- Holds the lower end of one upright guide post of a lifting deck, beside a chassis wall.
- Datum: the post's axis and the foot's top face.
- The post is 20 in diameter, with a spigot 18.04 in diameter and 20 long. It is pressed in from above until its shoulder seats.
- The wall is 6 thick steel, its face 27 from the axis. It has a slot 36.2 wide and 16.2 high, whose middle lies 16 below the top face.
- A rubber ring, 36 outside, is glued on the top face around the post and cushions the deck.
- Side load: 600 N in any direction, 88 above the top face.
- The four posts of a carrier must stand parallel, though the chassis is welded.
- Indoors, dry. 1,200 a year.

Welding pulls the wall, so no bore finished beforehand would leave four posts parallel. The foot is milled from S355 bar with stock in its bore. It is welded in, and all four bores are then reamed to 18 in one jig.

The body is 24 high, which gives the 20 mm spigot its full length with 4 to spare. Its end is a 36 mm round about the axis, the size of the rubber ring. Straight flanks of the same width run to the wall.

A tab 4 long, 36 wide and 16 high enters the wall's slot and sets the height before welding. It leaves 2 mm of the wall's thickness for a weld from outside. The side load acts 104 above the tab's middle and makes 600 N x 104 mm = 62 N m. Over the tab's section alone that is 41 MPa. A 0.3 chamfer leads the spigot in.

CAD program (OpenSCAD, mm):

```openscad
// Post foot. Its tab is welded into a web, which lies toward +x; the four feet are then reamed parallel in one jig.
//
// The post's axis is z; z = 0 is the ground under the carrier, 114 below the foot's top face.

$fn = 96;
eps = 0.01;

BAY = 152;
TAB_H = 4;
POST_AT = [125, 120];
GUIDE_Z = 90;
GUIDE_TOP = 114;
GUIDE_W = 36;
GUIDE_TAB = 16;

GUIDE_REACH = BAY - POST_AT[0];
GUIDE_BORE = 18;
GUIDE_LEAD = 0.3;

module foot() {
    difference() {
        translate([0, 0, GUIDE_Z])
            linear_extrude(GUIDE_TOP - GUIDE_Z)
                difference() {
                    union() {
                        circle(d = GUIDE_W);
                        translate([0, -GUIDE_W / 2])
                            square([GUIDE_REACH + TAB_H, GUIDE_W]);
                    }
                    circle(d = GUIDE_BORE);
                }

        // room above the tab
        translate([GUIDE_REACH, -GUIDE_W / 2 - eps, GUIDE_Z + GUIDE_TAB])
            cube([TAB_H + eps, GUIDE_W + 2 * eps, GUIDE_W]);

        // lead-in at the top of the bore
        translate([0, 0, GUIDE_TOP - GUIDE_LEAD - eps])
            cylinder(
                h = GUIDE_LEAD + 2 * eps,
                r1 = GUIDE_BORE / 2 - eps,
                r2 = GUIDE_BORE / 2 + GUIDE_LEAD + eps
            );
    }
}

foot();
```
